This piece forms the leading edge of a drone's right wing, from mid-panel to the tip.

- Datum: x aft from the aircraft's nose, y from its centreline, z from the wing's plane.
- Neighbours end at y 1311.65 (next leading edge) and y 1803 (wing tip).
- Leading edge: x 903.1 at y 1311.75, x 938.7 at y 1803, straight between.
- Two 1 mm skins begin 7.5 mm behind the leading edge inboard and 6.5 mm at the tip. They are bonded on.
- Skins' inner faces there: z +12.8 and -5.5 inboard, +10.9 and -4.7 at the tip.
- Ribs begin 15.8 mm behind the leading edge inboard, 13.6 mm at the tip. Skins' inner faces just ahead of them: z +18.4 and -7.9, and +15.7 and -6.7.
- Air pressure up to 700 Pa, handling knocks, rain, -10 to 45 °C.
- 100 a year.

The leading edge curves too tightly for a thin skin to wrap round it, and it tapers along its length. Nylon powder printing makes that shape without a mould, and PA12 survives knocks.

The front of the piece forms the wing's outer surface. Behind that it steps in by the skin's thickness and 0.1 mm of glue, so the skins finish flush. The step continues to 4.5 % of the chord, which gives each skin roughly 7 to 8 mm to bond to and stops 0.3 mm ahead of the ribs.

Walls are about 1.2 mm. The inside is hollow between two end walls, which keep the section true and give the neighbours something to meet. The back is open all along, so loose powder falls out after printing.

The piece is 491 mm long and printed standing on end, so the aerofoil is drawn in each layer.

The part in CadQuery (millimetres):

```python
"""Right outer nose."""

import math
import cadquery as cq

BOND = 0.1  # epoxy line between a skin and what lies in it
SKIN = 1
NOSE_END, NOSE_LAP, NOSE_WALL = 0.02, 0.045, 1.2  # two shares of the chord, between which the skins lap on a printed nose, and its wall in mm
WING_LE, WING_TE = (808, 0.0725), (1263, -0.027)  # x at the centre line, and its rise for each mm of span
WING_HIGH = {1: 0.098, -1: 0.042}  # of the chord, above and below the wing's plane
JOINT_Y, TIP_Y, SEAM = 820, 1803, 0.3


def cos(degrees):
    return math.cos(math.radians(degrees))


def steps(a, b, count):
    return [a + (b - a) * k / (count - 1) for k in range(count)]


def parallel(outline, t, off):
    """The section outline(t) of a body, moved outward by off, square to the body's surface."""
    here, there, moved = outline(t), outline(t + 0.01), []
    for k, (p, q) in enumerate(zip(here, there)):
        a, b = here[max(k - 1, 0)], here[min(k + 1, len(here) - 1)]
        nu, nv = (b[1] - a[1]) / math.dist(a, b), (a[0] - b[0]) / math.dist(a, b)
        reach = off * math.hypot(1, ((q[0] - p[0]) * nu + (q[1] - p[1]) * nv) / 0.01)
        moved.append((p[0] + nu * reach, p[1] + nv * reach))
    return moved


def thickness(s):
    """An aerofoil's height at the share s of its chord; 1 at its thickest."""
    return 10.25 * (0.2969 * s ** 0.5 - 0.126 * s - 0.3516 * s ** 2 + 0.2843 * s ** 3 - 0.1036 * s ** 4) * (1 - 0.3 * s * s)


def foil(lead, trail, high, end, count=17):
    """(x, height) over one face, from the share end of the chord forward to the leading edge."""
    shares = [end * (1 - cos(angle)) for angle in steps(90, 0, count)]
    return [(lead + s * (trail - lead), high * max(thickness(s), 0)) for s in shares]


def foil_face(outline, t, off):
    """The face outline(t) moved out by off. The leading edge stays on the chord."""
    x0, x1 = outline(t)[-1][0], outline(t + 0.01)[-1][0]
    return parallel(outline, t, off)[:-1] + [(x0 - off * math.hypot(1, (x1 - x0) / 0.01), 0)]


def edges_at(y):
    return WING_LE[0] + WING_LE[1] * y, WING_TE[0] + WING_TE[1] * y


def wing_line(y, side, off, end):
    """One face of the wing at y, measured from the inside of its skin."""
    def outline(at):
        lead, trail = edges_at(at)
        return foil(lead + SKIN, trail - SKIN, WING_HIGH[side] * (trail - lead), end)
    return foil_face(outline, y, off)


def wing_section(y, off, end):
    """A whole aerofoil from its two faces, closed by a straight line at the share end."""
    upper = wing_line(y, 1, off, end)
    lower = [(x, -h) for x, h in wing_line(y, -1, off, end)[::-1]]
    return (
        cq.Workplane("XZ", origin=(0, y, 0))
        .spline(upper, parameters=list(range(len(upper))))
        .spline(lower, parameters=list(range(len(lower))))
        .close()
        .val()
    )


def wing_solid(y0, y1, off, end):
    return cq.Workplane(obj=cq.Solid.makeLoft([wing_section(y, off, end) for y in (y0, y1)], True))


def nose_strip(y0, y1, skin):
    """A leading edge, hollow between its end walls; both skins lap on it."""
    inside = y0 + NOSE_WALL, y1 - NOSE_WALL
    return (
        wing_solid(y0, y1, skin, 0.96 * NOSE_END)
        .union(wing_solid(y0, y1, -BOND, NOSE_LAP))
        .cut(wing_solid(*inside, skin - NOSE_WALL, 0.65 * NOSE_END))
        .cut(wing_solid(*inside, -BOND - NOSE_WALL, 1.2 * NOSE_LAP))
    )


OUTER_MIDDLE = (JOINT_Y + SEAM + TIP_Y) / 2

result = nose_strip(OUTER_MIDDLE + BOND, TIP_Y - BOND, SKIN)
```
